A car stands on a steel deck 4,060 mm long, which hangs from four legs. Along each side of the deck runs a rail that takes the load from the floor's cross members to the legs, and keeps tyres from running off.

Datum: the floor's upper surface, at the middle of the deck's length. The legs' feet bolt to the rail's outer face with M14 bolts 33 mm above the floor, at 1,640 and 1,820 mm either side of the middle. Each bolt runs in a steel sleeve 21.3 mm across, welded into the rail. Tyres need a kerb of at least 50 mm. Floor and cross members are welded to the inner face.

The car weighs 2,150 kg, with up to 60% on one axle. The worst case is that axle at mid-deck while the car drives on. Outdoors; 720 a year.

One wheel of the heavier axle brings 6.3 kN. Midway between the legs' feet, 3,460 mm apart, it bends the rail with 5.5 kN m. A box section of 60 × 140 × 4 mm in S355, standing upright, sees 108 MPa and sags about 7 mm.

I set its middle 5 mm below the floor. The upper half then makes a kerb 65 mm high, and the lower half gives the cross members a face to be welded to.

The feet's bolts cross the upper half. Four holes of 21.5 mm go through both walls for the sleeves, without which the bolts would squeeze the thin walls together. They lie near the supports, where the bending is small.

The rail is sawn square to the deck's length, then drilled. Its ends are left plain for caps that keep the rain out.

CAD program (build123d, mm):

```python
"""Side rail, along z from one end, with y up.

The section's middle (x = y = 0) lies 5 below the floor's upper surface; the middle of the deck's length is at z = 2030.
"""

import math
from collections import namedtuple
from build123d import *

X, Y, Z = Vector(1, 0, 0), Vector(0, 1, 0), Vector(0, 0, 1)
SIDES = (-1, 1)
ON_BASE = (Align.CENTER, Align.CENTER, Align.MIN)
Stock = namedtuple("Stock", "kind w h wall", defaults=(0, 0))  # w is the diameter of round stock
Cut = namedtuple("Cut", "stock length start end slant", defaults=(0, 0, "mitre"))  # a sawn length and the angles of its ends: a mitre runs across w, a bevel across h
Bore = namedtuple("Bore", "at along d depth kind", defaults=("drilled",))  # drilled, reamed, ground, tapped, fine, blind (tapped) or dowel (blind, reamed)


def sin(degrees):
    return math.sin(math.radians(degrees))


def cos(degrees):
    return math.cos(math.radians(degrees))


WELD_FIT = 0.2
DECK_L = 4060
SIDE_RAIL = Cut(Stock("box", 60, 140, 4), DECK_L)
FOOT_Y = 1730
FOOT_BOLT_Z = 38
FOOT_BOLTS = (-90, 90)
RAIL_SLEEVE = Cut(Stock("tube", 21.3, wall=3), SIDE_RAIL.stock.w)
SIDE_RAIL_HOLES = [Bore((SIDE_RAIL.stock.w / 2, FOOT_BOLT_Z, DECK_L / 2 + e * FOOT_Y + y), (-1, 0, 0), RAIL_SLEEVE.stock.w + WELD_FIT, SIDE_RAIL.stock.w) for e in SIDES for y in FOOT_BOLTS]


def profile(stock, plane=Plane.XY):
    """The section of a stock bar: w along x, h along y. Channels stand on their back, angles on their corner."""
    with BuildSketch(plane) as s:
        if stock.kind == "box":
            RectangleRounded(stock.w, stock.h, 2 * stock.wall)
            RectangleRounded(stock.w - 2 * stock.wall, stock.h - 2 * stock.wall, stock.wall, mode=Mode.SUBTRACT)
        elif stock.kind == "channel":
            Rectangle(stock.w, stock.h, align=(Align.CENTER, Align.MIN))
            with Locations((0, stock.wall)):
                Rectangle(stock.w - 2 * stock.wall, stock.h, align=(Align.CENTER, Align.MIN), mode=Mode.SUBTRACT)
        elif stock.kind == "angle":
            Rectangle(stock.w, stock.wall, align=Align.MIN)
            Rectangle(stock.wall, stock.h, align=Align.MIN)
        elif stock.kind == "rect":
            Rectangle(stock.w, stock.h)
        else:
            Circle(stock.w / 2)
            if stock.wall:
                Circle(stock.w / 2 - stock.wall, mode=Mode.SUBTRACT)
    return s.sketch


def saw(cut):
    """A length of stock along z, mitred about y or bevelled about x."""
    before, after = (cut.stock.w if angle else 0 for angle in (cut.start, cut.end))
    lean = X if cut.slant == "mitre" else Y
    extrude(profile(cut.stock, Plane.XY.offset(-before)), before + cut.length + after)
    if cut.start:
        split(bisect_by=Plane((0, 0, 0), z_dir=Z * cos(cut.start) - lean * sin(cut.start)), keep=Keep.TOP)
    if cut.end:
        split(bisect_by=Plane((0, 0, cut.length), z_dir=Z * cos(cut.end) - lean * sin(cut.end)), keep=Keep.BOTTOM)


COARSE = {5: 0.8, 6: 1, 8: 1.25, 10: 1.5, 12: 1.75, 14: 2, 16: 2, 20: 2.5, 24: 3, 30: 3.5}  # ISO 261


def drill(holes):
    """A blind thread's core hole goes three pitches deeper and ends in the drill's point."""
    for hole in holes:
        mouth = Plane(hole.at, z_dir=hole.along)
        with Locations(mouth):
            Cylinder(hole.d / 2, hole.depth, align=ON_BASE, mode=Mode.SUBTRACT)
        if hole.kind in ("blind", "dowel"):
            pitch = COARSE[hole.d] if hole.kind == "blind" else 0
            core, depth = (hole.d - pitch) / 2, hole.depth + 3 * pitch
            with Locations(mouth):
                Cylinder(core, depth, align=ON_BASE, mode=Mode.SUBTRACT)
            with Locations(mouth.offset(depth)):
                Cone(core, 0, 0.6 * core, align=ON_BASE, mode=Mode.SUBTRACT)


with BuildPart() as p:
    saw(SIDE_RAIL)
    drill(SIDE_RAIL_HOLES)

result = p.part
```
